- Needed: 8,000 a year. It joins the two end shields of a servo motor, grips the stator core and sheds its heat to still air.
- Datum: front face; total length 127.8 mm, set by the shields.
- Front shield: 105 spigot, 6.5 long; eight M5 screws on a 120 circle, 30° either side of each centre line, reaching 10.8 in.
- Rear shield: 103 spigot, 6 long; four M5 on the same circle, 30° above and below the horizontal, reaching 11 in.
- Core: steel, 104.2 ±0.05 across, from 30.8 to 107, inserted from the front. A 4.2 wide notch along its underside, floor at radius 50.5, must end up at the bottom.
- Machine screws: M8 on a 130 circle at 45°, through the front shield and tightened from behind; their heads and 16 mm washers bear on its back, level with the front face, and stand beside the housing.
- Holds 20.3 Nm from -25 to 125 °C.

One section serves the whole length, so 6063-T6 is extruded with its eight screw ports, then sawn, bored and tapped.

The core is shrunk into a 104 mm seat. Round a rigid core the 0.2 mm interference would put about 0.2 / 104 × 69,000 = 133 MPa into the wall on average. But the core has only some 5 mm of steel behind its slots, against a wall that averages 7 mm, and gives too: it takes 7 × 69,000 / (7 × 69,000 + 5 × 200,000), about a third, and leaves 90 MPa. The pull is nearly the same all round but the thickness is not, so the thinnest places, at the notches and mid-sides, see up to 90 × 7 / 4.6 = 137 MPa. The tightest fits pass the 170 MPa yield of 6063-T6 there and may yield slightly. At -25 °C the interference grows by nearly 0.06 mm, so even the nominal fit may yield, at 137 × 0.26 / 0.2 = 178 MPa, and the tightest yield more. The first housings must therefore be cooled to -25 °C with their cores in, and then hold 20.3 Nm at 125 °C. Heated to 180 °C, the bore opens by nearly 0.4 mm and the core drops in against a 0.5 mm shoulder at 107.

The outline is a 113.7 mm square with notched corners for the machine screws. The notch radius is the key size. At 12 mm the wall to the seat is 4.6 mm and the screw's axis is 8.4 mm away, so the washer fits. At 3 mm under 1 mm of wall would remain; at 14 mm the washer would foul.

A reamed hole in the underside takes a 4 mm dowel that stands 1.15 mm into the bore and guides the core's notch.

The model, in build123d:

```python
"""Housing.

z = 0 is the front face; the part runs from it toward -z, with its underside toward -y.
Sizes named ..._AT are depths behind the motor's mounting face, which lies FLANGE_T ahead of the front face.
"""

from math import cos, radians, sin
from build123d import *

FRAME = 113.7
AXIS_HEIGHT = FRAME / 2
TIE_CIRCLE, TIE_ANGLE = 120, 30  # screws of both shields, either side of each centre line
TIE_D = 5
TIE_CORE = 4.2
TIE_THREAD = 13
CAST_FILLET, LEAST_FILLET = 1, 0.6
LEAD_IN = 0.5
FLANGE_T = 12.2
HOUSING_END_AT = 140
HOUSING_L = HOUSING_END_AT - FLANGE_T
FLAT_W, FLAT_R = 73, 3
NOTCH_R = 12  # its root carries the shrink fit and clears an M8 washer
FRONT_REGISTER_D, FRONT_REGISTER_L = 105, 14
STATOR_SEAT_D = 104
REAR_REGISTER_D = 103
STACK_AT, STACK_L = 43, 76.2
STACK_END_AT = STACK_AT + STACK_L
PIN_L = 6
PIN_HOLE = 3.98
PIN_AT = 48


def polar(radius, angle):
    return radius * cos(radians(angle)), radius * sin(radians(angle))


def corners_at(sketch, points):
    return [v for v in sketch.vertices() if any(abs(v.X - x) + abs(v.Y - y) < 0.01 for x, y in points)]


def rounded_outline(corners):
    """A closed outline of (x, y, radius) corners."""
    with BuildSketch() as outline:
        Polygon(*[(x, y) for x, y, _ in corners], align=None)
        for radius in sorted({r for _, _, r in corners if r}):
            fillet(corners_at(outline, [(x, y) for x, y, r in corners if r == radius]), radius)
    return outline.sketch


def half_section(points, rounded=(), radius=CAST_FILLET, eased=()):
    """A closed outline of (r, z) points, ready to revolve about z; eased corners get the least radius of a die."""
    with BuildSketch(Plane.XZ) as section:
        with BuildLine():
            Polyline(*points, close=True)
        make_face()
        if rounded:
            fillet(corners_at(section, [points[k] for k in rounded]), radius)
        if eased:
            fillet(corners_at(section, [points[k] for k in eased]), LEAST_FILLET)
    return section.sketch


TIE_ANGLES = [90 * k + side * TIE_ANGLE for k in range(4) for side in (-1, 1)]
TIES = [polar(TIE_CIRCLE / 2, a) for a in TIE_ANGLES]
REAR_TIES = [(x, y) for x, y in TIES if abs(x) > abs(y)]


def housing_corners():
    """The extrusion's outline as (x, y, radius): a square with a notch behind each mounting bolt."""
    quarter = [(AXIS_HEIGHT, FLAT_W / 2, FLAT_R), (FLAT_W / 2, FLAT_W / 2, NOTCH_R), (FLAT_W / 2, AXIS_HEIGHT, FLAT_R)]
    return [(x * c - y * s, x * s + y * c, r) for c, s in ((1, 0), (0, 1), (-1, 0), (0, -1)) for x, y, r in quarter]


def housing_outline():
    return rounded_outline(housing_corners())


def housing_bore():
    """The bore's (r, z) from the front: register, stator seat, shoulder, rear register."""
    front, seat, rear, shoulder = FRONT_REGISTER_D / 2, STATOR_SEAT_D / 2, REAR_REGISTER_D / 2, FLANGE_T - STACK_END_AT
    return [(front + LEAD_IN, 0), (front, -2 * LEAD_IN), (front, -FRONT_REGISTER_L), (seat, -FRONT_REGISTER_L - 4 * LEAD_IN),
            (seat, shoulder), (rear, shoulder), (rear, 2 * LEAD_IN - HOUSING_L), (rear + LEAD_IN, -HOUSING_L)]


with BuildPart() as housing:
    extrude(housing_outline(), amount=-HOUSING_L)
    revolve(half_section([(0, 0), *housing_bore(), (0, -HOUSING_L)]), Axis.Z, mode=Mode.SUBTRACT)
    # extruded screw ports, tapped M5
    with Locations(*TIES):
        Hole(TIE_CORE / 2)
        Hole(TIE_D / 2, TIE_THREAD)
    with Locations(*[(x, y, -HOUSING_L) for x, y in REAR_TIES]):
        Hole(TIE_D / 2, TIE_THREAD)
    with Locations(Plane.XZ.offset(AXIS_HEIGHT)), Locations((0, FLANGE_T - PIN_AT)):
        Hole(PIN_HOLE / 2, PIN_L)

result = housing.part
```
